- Bottom plate of a welding head; it holds the housing of a vertical spindle. Datum: spindle axis, x = y = 0, and the plate's underside, z = 0.
- Housing: a 79.96 mm barrel, 22 mm long, enters from below. Its 128 mm collar bears on the underside, with four M6 threads on a 106 mm circle at 45°.
- Back plate, standing on the floor from y = 205 to 220: M6 threads at x = 0 and ±75, 6 mm dowels at x = ±105, all at y = 212.5. The dowels align the spindle with a bearing in the roof.
- Two side plates, 12 mm thick, at x = ±94: M6 threads at y = -30 and 165.
- Front plate against y = -72: M5 clearance holes at x = ±112, z = 10.
- Side covers lie at x = ±123.5; a carriage plate lies at y = 220.
- Load: 150 N upward, 170 mm off the axis, if the torch lands.
- 20 a year.

This plate has to put the spindle in its place relative to the roof bearing, so bore and dowels matter more than strength.

- Milled from 6061-T6 plate, 247 × 292 × 20 mm. The outline brings its edges to front plate, covers and carriage plate.
- An 80 mm bore with a lead-in centres the barrel, and the flat underside squares the collar.
- The 20 mm thickness stays within the 22 mm barrel. It also leaves 7.5 mm of metal on each side of the M5 threads in the front edge.
- The landing load makes 26 N m. Across the 167 mm left beside the bore that is 26,000 / 11,100 = 2.3 MPa.
- The two 6 mm dowel holes are reamed last, together with the back plate's. Two round dowels leave no room for scatter between separately reamed holes.
- Seven M6 screws enter from below, with their heads sunk in counterbores.

The model, in CadQuery:

```python
"""Head floor."""

import cadquery as cq
from math import cos, radians, sin

PITCH = {3: 0.5, 4: 0.7, 5: 0.8, 6: 1, 8: 1.25, 10: 1.5, 12: 1.75, 20: 2.5}
CLEARANCE = {3: 3.4, 4: 4.5, 5: 5.5, 6: 6.6, 8: 9, 10: 11, 12: 13.5}
COUNTERBORE = {3: 6.5, 4: 8, 5: 10, 6: 11, 8: 15}
LEAD_IN = 0.5
SHEET = 1.5


def pairs(x, *others):
    """Points at -x and +x, for each of the other coordinates."""
    return [(side * x, other) for other in others for side in (-1, 1)]


def bolt_circle(d, start=45, count=4):
    return [(d / 2 * cos(radians(start + k * 360 / count)), d / 2 * sin(radians(start + k * 360 / count))) for k in range(count)]


HEAD_W = 250
HEAD_FRONT = -80
HEAD_BACK = 220
FLOOR_T = 20
BACK_T = 15
FRONT_T = 8
FRAME_W = HEAD_W - 2 * SHEET
FRAME_FRONT = HEAD_FRONT + FRONT_T
CHEEK_X = 94
BACK_EDGE = HEAD_BACK - BACK_T / 2
BACK_BOLTS = [*pairs(75, BACK_EDGE), (0, BACK_EDGE)]
BACK_DOWELS = pairs(105, BACK_EDGE)  # put the roof's bearing over the floor's
CHEEK_BOLT_Y = (-30, 165)
FRONT_BOLTS = pairs(112, FLOOR_T / 2)
BARREL_D = 80
HOUSING_BOLTS = bolt_circle(106)


def tapped(body, plane, points, m, depth):
    """A blind thread, drilled three pitches deeper."""
    return (
        body.copyWorkplane(plane)
        .pushPoints(points).circle(m / 2).cutBlind(-depth)
        .pushPoints(points).circle(round(m - PITCH[m], 1) / 2).cutBlind(-(depth + 3 * PITCH[m]))
    )


def counterbored(body, points, m, depth):
    """The hole for a sunk ISO 4762 screw, whose head bears m + 1 down."""
    return (
        body.copyWorkplane(cq.Workplane("XY"))
        .pushPoints(points).circle(CLEARANCE[m] / 2).cutBlind(depth)
        .pushPoints(points).circle(COUNTERBORE[m] / 2).cutBlind(m + 1)
    )


floor = (
    cq.Workplane("XY", origin=(0, FRAME_FRONT, 0))
    .box(FRAME_W, HEAD_BACK - FRAME_FRONT, FLOOR_T, centered=(True, False, False))
    .copyWorkplane(cq.Workplane("XY"))
    .circle(BARREL_D / 2).cutBlind(FLOOR_T)
    .faces("<Z").edges("%CIRCLE").chamfer(LEAD_IN)
    .copyWorkplane(cq.Workplane("XY"))
    .pushPoints(HOUSING_BOLTS).circle(CLEARANCE[6] / 2).cutBlind(FLOOR_T)
    .pushPoints(BACK_DOWELS).circle(6 / 2).cutBlind(FLOOR_T)  # H7
)
floor = counterbored(floor, BACK_BOLTS + pairs(CHEEK_X, *CHEEK_BOLT_Y), 6, FLOOR_T)
floor = tapped(floor, cq.Workplane("XZ", origin=(0, FRAME_FRONT, 0)), FRONT_BOLTS, 5, 11)

result = floor
```
